We need a cover for the open gear room in the side of a robot's wrist. Seen from outside, with the pitch axis as origin, the housing's face is an eight-sided rim with corners at (-62, ±22), (-36, ±49), (44, ±49) and (60, ±26) mm, rounded to 14. It has M4 threads, 10 deep, at (-52, 0) and (40, ±41), and an 80 mm round opening. Toward the forearm the face runs on past the rim to 66 mm from the pitch axis, then slopes up into the housing's neck, some 10 mm higher. A gasket takes 1 mm. In the opening a 76 mm gear turns flush with the face, and its central screw head, 10 across, stands 3 mm out. The cover must stay within 120 mm of the forearm's roll axis, which lies 96 mm behind the face. It keeps oil in and hose water out, and takes the occasional knock. 400 a year.

A shallow lid with sloping sides needs no core, so I sand-cast it in A356. Only the seat, the recess and the screw places are milled, and then it is painted.

Its edge follows the housing's rim, so there is no ledge to hold water, except toward the neck, where a strip of the face 1 to 5 mm wide stays bare; it is open at both ends. It is 9 mm thick. After 3.5 mm of nearly upright side it slopes in to a smaller crown, which keeps the corners well inside the 120 mm limit and sheds water.

The screw head reaches 2 mm past the squeezed gasket. I mill a recess 80 across and 1 deep for the gear, and in its middle one 20 across and 4 deep for the head, so both turn with 2 mm to spare, and 5 mm of metal remains outside the head. If it were 4 deep all over, the recess would come within 1.2 mm of the spot faces at (12, ±43.5); the step leaves 3.7 mm of metal there. The wide recess matches the opening, so the gasket's whole land stays supported.

Eight M4 screws hold the lid, and their heads bear on spot faces with 4.5 mm of metal under them. The housing's three threads alone are too few to press the gasket all round. The rule for gasketed flanges, 2d + 6t/(m + 0.5), allows 2 x 4 + 6 x 9/(0.5 + 0.5) = 62 mm between M4 screws, even with the lid's full 9 mm and soft rubber. Those three stand 82 and 101 mm apart, and the corners at (-36, ±49) lie over 30 mm outside the lines between them, so oil could seep out there. Over the gasket the lid slopes from 9 down to 3.5 mm, and the mean of 6.25 allows only 2 x 4 + 6 x 6.25/(0.5 + 0.5) = 45.5 mm. So I add five, at (50, 0), (-32, ±40) and (12, ±43.5), which leave 45 mm at most. At these places I ask the housing's designer for five more M4 threads, 10 deep, and the gasket's designer for five more holes of 4.5 mm.

The model, in build123d:

```python
"""Wrist cover. The origin is where the pitch and roll axes cross: y runs along the pitch axis, with the outside toward -y, and the brief's second coordinate is z."""

import math
from functools import cache
from typing import NamedTuple
from build123d import *

X, Y, Z, O = Vector(1, 0, 0), Vector(0, 1, 0), Vector(0, 0, 1), Vector(0, 0, 0)
CUT = Mode.SUBTRACT
SLIP = 0.04
GASKET_GAP = 1
CLEAR = {2: 2.4, 2.5: 2.9, 3: 3.4, 4: 4.5, 5: 5.5, 6: 6.6, 8: 9, 10: 11}
SINK = {2.5: 5, 3: 6, 4: 8, 5: 10, 6: 11, 8: 15}
DRILL_POINT = 140
WRIST_SEAT = 96
WRIST_OUT = 106


class Ring(NamedTuple):
    """A crossed-roller ring with mounting holes, standing on z = 0"""
    bore: float
    outside: float
    wide: float
    split: float
    inner: tuple  # thread, circle, count
    outer: tuple
    grams: float

    @property
    def seat(self):
        """The bore that the outer ring slides into; the screws clamp it there."""
        return self.outside + (0.06 if self.outside > 200 else SLIP)


J5_RING = Ring(25, 80, 10, 50, (4, 35, 8), (3, 68, 8), 330)


def side(at, way):
    """The plane through at that looks along way."""
    way = Vector(way)
    return Plane(Vector(at), x_dir=Y if abs(way.X) > 0.9 and abs(way.Y) < 1e-6 else X - way * way.X, z_dir=way)


def flank(y):
    """The plane at y, drawn in x and z."""
    return Plane.XZ.offset(-y)


def spots(plane, points):
    return [plane.from_local_coords(Vector(*p)) for p in points]


def corners(wide, high, centre=(0, 0)):
    return [(centre[0] + a * wide / 2, centre[1] + b * high / 2) for a, b in ((-1, -1), (1, -1), (1, 1), (-1, 1))]


def outline(points, radius=0):
    """A face through corners (x, y) or (x, y, own radius)."""
    face = Face(Wire.make_polygon([Vector(*p[:2]) for p in points]))
    for p in points:
        if r := p[2] if len(p) > 2 else radius:
            face = face.fillet_2d(r, [face.vertices().sort_by_distance(Vector(*p[:2]))[0]])
    return face if face.normal_at().Z > 0 else -face


def prism(face, plane, long):
    return Solid.extrude(plane * face, plane.z_dir * long)


def blend(*sections, smooth=False):
    """Flanks from one (face, plane) to the next."""
    return Solid.make_loft([(plane * face).outer_wire() for face, plane in sections], ruled=not smooth)


def rod(at, way, d, long):
    return Solid.make_cylinder(d / 2, long, side(at, way))


def spun(profile, at=O, way=Z):
    """A solid of revolution from (radius, height) corners."""
    return side(at, way) * Solid.revolve(Face(Wire.make_polygon([Vector(r, 0, z) for r, z in profile])), 360, Axis.Z)


class Feature(NamedTuple):
    """Something that a tool cuts. at: where it starts; way: out of the metal; above: how far it clears outward."""
    kind: str
    name: str
    at: list
    way: Vector
    d: float = 0
    depth: float = 0
    above: float = 0
    extra: float = 0


def face(name, at, way):
    return Feature("face", name, [Vector(at)], way)


def bore(name, at, way, d, depth, above=0, lead=0.5):
    """A round seat with a flat floor and a lead-in."""
    return Feature("bore", name, at if isinstance(at, list) else [Vector(at)], way, d, depth, above, lead)


def drill(name, at, way, d, depth, above=0):
    return Feature("drill", name, at, way, d, depth, above)


def sink(name, at, way, d, above):
    """A counterbore or spot face whose floor lies at the points."""
    return Feature("sink", name, at, way, d, 0, above)


def sunk(name, at, way, thread, grip, above):
    """Counterbore and clearance hole for a cap screw whose head bears at the points."""
    return [sink(name, at, way, SINK[thread], above), drill(name, at, way, CLEAR[thread], grip + 0.2)]


def point_of(d):
    """Drills over 25 are flat-bottomed."""
    return d / 2 / math.tan(math.radians(DRILL_POINT / 2)) if d <= 25 else 0


def tap_drill(f):
    """Diameter and depth of the hole under a thread."""
    return round((f.d - f.extra) * 20) / 20, f.depth + 3 * f.extra


def removed(f):
    """The solids that a feature takes away."""
    r, top = f.d / 2, f.above or 0.2
    if f.kind == "slot":
        a, b = f.at
        plane = Plane(a - f.way * f.depth, x_dir=b - a, z_dir=f.way)
        return [prism(outline(corners((b - a).length, f.d, ((b - a).length / 2, 0))), plane, f.depth + top),
                *(rod(p - f.way * f.depth, f.way, f.d, f.depth + top) for p in f.at)]
    if f.kind == "flats":
        return [prism(outline(corners(f.d, 2 * f.d, (f.d, 0))), side(f.at[0], f.way).rotated((0, 0, 360 * k / f.extra)), -f.depth) for k in range(f.extra)]
    if f.kind == "pocket":
        return [prism(outline(corners(f.d, f.d), f.extra), side(p, f.way), -f.depth) for p in f.at]
    if f.kind in ("face", "boss"):
        return []
    if f.kind == "tap":
        core, deep = tap_drill(f)
        profile = [(0, top), (r, top), (r, -f.depth), (core / 2, -f.depth), (core / 2, -deep), (0, -deep - point_of(core))]
    elif f.kind == "ream":
        profile = [(0, top), (r, top), (r, -f.depth), (r - 0.1, -f.depth), (r - 0.1, -f.depth - 0.6), (0, -f.depth - 0.6 - point_of(f.d - 0.2))]
    elif f.kind == "drill":
        profile = [(0, top), (r, top), (r, -f.depth), (0, -f.depth - point_of(f.d))]
    elif f.kind == "groove":
        profile = [(r - f.extra / 2, top), (r + f.extra / 2, top), (r + f.extra / 2, -f.depth), (r - f.extra / 2, -f.depth)]
    elif f.kind == "back":
        profile = [(0, 0), (r, 0), (r, -f.depth), (0, -f.depth)]
    elif f.kind == "bore" and f.extra:
        profile = [(0, top), (r + f.extra, top), (r + f.extra, 0), (r, -f.extra), (r, -f.depth), (0, -f.depth)]
    else:
        profile = [(0, top), (r, top), (r, -f.depth), (0, -f.depth)]
    return [spun(profile, p, f.way) for p in f.at]


# The screws stand 45 apart at most, so that the lid presses its gasket all round.
WRIST_COVER_SCREWS, WRIST_COVER_SEAT = [(-52, 0), (40, 41), (40, -41), (50, 0), (-32, 40), (-32, -40), (12, 43.5), (12, -43.5)], 101.5


def wrist_outline(inset=0):
    return outline([(-62 + inset, -22 + inset / 2), (-36, -49 + inset), (44 - inset / 2, -49 + inset), (60 - inset, -26), (60 - inset, 26),
                    (44 - inset / 2, 49 - inset), (-36, 49 - inset), (-62 + inset, 22 - inset / 2)], 14)


@cache
def wrist_cover_casting():
    seat = -WRIST_SEAT - GASKET_GAP
    crown = outline([(-47, -18), (-24, -41), (24, -41), (47, -18), (47, 18), (24, 41), (-24, 41), (-47, 18)], 36)
    with BuildPart() as cover:
        add(blend((wrist_outline(), flank(seat)), (wrist_outline(0.3), flank(seat - 3.5)), (crown, flank(-WRIST_OUT))))
    return cover.part


WRIST_COVER_FEATURES = [face("seat", Y * (-WRIST_SEAT - GASKET_GAP), Y), bore("room for the J6 ring gear", Y * (-WRIST_SEAT - GASKET_GAP), Y, J5_RING.outside, 1, lead=0),
                        bore("room for its screw's head", Y * (-WRIST_SEAT - GASKET_GAP), Y, 20, 4, lead=0),
                        *sunk("screws", spots(flank(-WRIST_COVER_SEAT), WRIST_COVER_SCREWS), -Y, 4, WRIST_COVER_SEAT - WRIST_SEAT - GASKET_GAP, 5.5)]
blank = wrist_cover_casting()
features = WRIST_COVER_FEATURES

with BuildPart() as piece:
    add(blank)
    for feature in features:
        if solids := removed(feature):
            add(solids, mode=CUT, clean=False)

result = piece.part
```
